Four of these run lengthwise through the drone's frame and tie the bow moulding, the pressure hull and the stern moulding together. That makes 6,000 a year.

Measure from the middle of the length, minus toward the bow. The end faces bear on seats at -178 and +178 mm, in sockets 6.1 mm wide. At each end an M3 x 12 screw comes through a 5.5 mm wall. The hull has a lug from -21 to -14 mm with a 6.1 mm bore, and an M3 cone-point set screw enters it at -17.5 mm, square to the length, to fix the hull's place. A pull on the tether puts up to 125 N along one rail between the stern and that lug. Users also want to pin or tie small accessories anywhere along it. It lives in seawater.

The sockets and the lug set a 6 mm round, so this is 6061-T6 bar cut to 356 mm, with its outside left as drawn. It is anodised for seawater. The ends have 0.5 mm chamfers to find the lug and sockets.

Each end is tapped M3, 9 mm deep; the screw reaches 6.5 mm in.

A set screw on a plain round would hold by friction only. A 90° dimple, 2.8 mm wide at -17.5 mm, takes its cone, so the hull is located by shape.

Seven cross holes of 2.5 mm, 42 mm apart, serve the accessories. The dimple falls between two of them, and the outermost, at 126 mm, stay well clear of the tapped ends. At a hole about 14 mm² of metal is left: 125 N gives 9 MPa.

The model, in FreeCAD:

```python
"""Rail."""

import FreeCAD as App
import Part
from FreeCAD import Vector

RAIL_D = 6
RAIL_END = 178
RAIL_HOLE_D, RAIL_HOLE_PITCH, RAIL_HOLES, RAIL_TAP = 2.5, 42, 7, 9
LEAD_IN, DIMPLE_D, DIMPLE_DRILL = 0.5, 2.8, 1.5  # the chamfer at both ends, and the seat of the lug screw's point
JOINT_X = -99
SECTION_L = 85
LUG_L = 7
BATTERY_X = JOINT_X + SECTION_L


def aft(x, y=0, z=0):
    return App.Placement(Vector(x, y, z), App.Rotation(Vector(0, 1, 0), 90))


def fore(x, y=0, z=0):
    return App.Placement(Vector(x, y, z), App.Rotation(Vector(0, 1, 0), -90))


def turned(profile):
    """A profile of (r, z) revolved about z."""
    points = [Vector(r, 0, z) for r, z in profile]
    face = Part.Face(Part.makePolygon([*points, points[0]]))
    return face.revolve(Vector(0, 0, 0), Vector(0, 0, 1), 360)


PITCH = {2: 0.4, 2.5: 0.45, 3: 0.5, 4: 0.7, 5: 0.8, 6: 1, 8: 1.25}


def drill_depth(d, depth):
    """The full diameter of a tap drill reaches two pitches under the thread."""
    return depth + 2 * PITCH[d]


def tapped(d, depth):
    """A blind tapped hole, down from z = 0."""
    core, floor = (d - PITCH[d]) / 2, drill_depth(d, depth)
    return turned([(0, -floor - 0.6 * core), (core, -floor), (core, -depth), (d / 2, -depth), (d / 2, 0.5), (0, 0.5)])


def dimple(drill_r, sink_r, depth):
    """A blind hole with a 90 degree countersink, down from z = 0."""
    return turned([(0, -depth), (drill_r, -depth), (drill_r, drill_r - sink_r), (sink_r + 0.5, 0.5), (0, 0.5)])


LUG_X = BATTERY_X - LUG_L / 2

rail = Part.makeCylinder(RAIL_D / 2, 2 * RAIL_END, Vector(-RAIL_END, 0, 0), Vector(1, 0, 0))
rail = rail.makeChamfer(LEAD_IN, [e for e in rail.Edges if isinstance(e.Curve, Part.Circle)])

for i in range(RAIL_HOLES):
    x = (i - (RAIL_HOLES - 1) / 2) * RAIL_HOLE_PITCH
    rail = rail.cut(Part.makeCylinder(RAIL_HOLE_D / 2, 2 * RAIL_D, Vector(x, 0, -RAIL_D)))

# the lug screw's point sets the hull's place in the cage
seat = dimple(DIMPLE_DRILL / 2, DIMPLE_D / 2, DIMPLE_D / 2)
rail = rail.cut(seat.translated(Vector(LUG_X, 0, RAIL_D / 2)))

for place in (aft(RAIL_END), fore(-RAIL_END)):
    rail = rail.cut(tapped(3, RAIL_TAP).transformed(place.toMatrix()))

result = rail
Part.show(result)
```
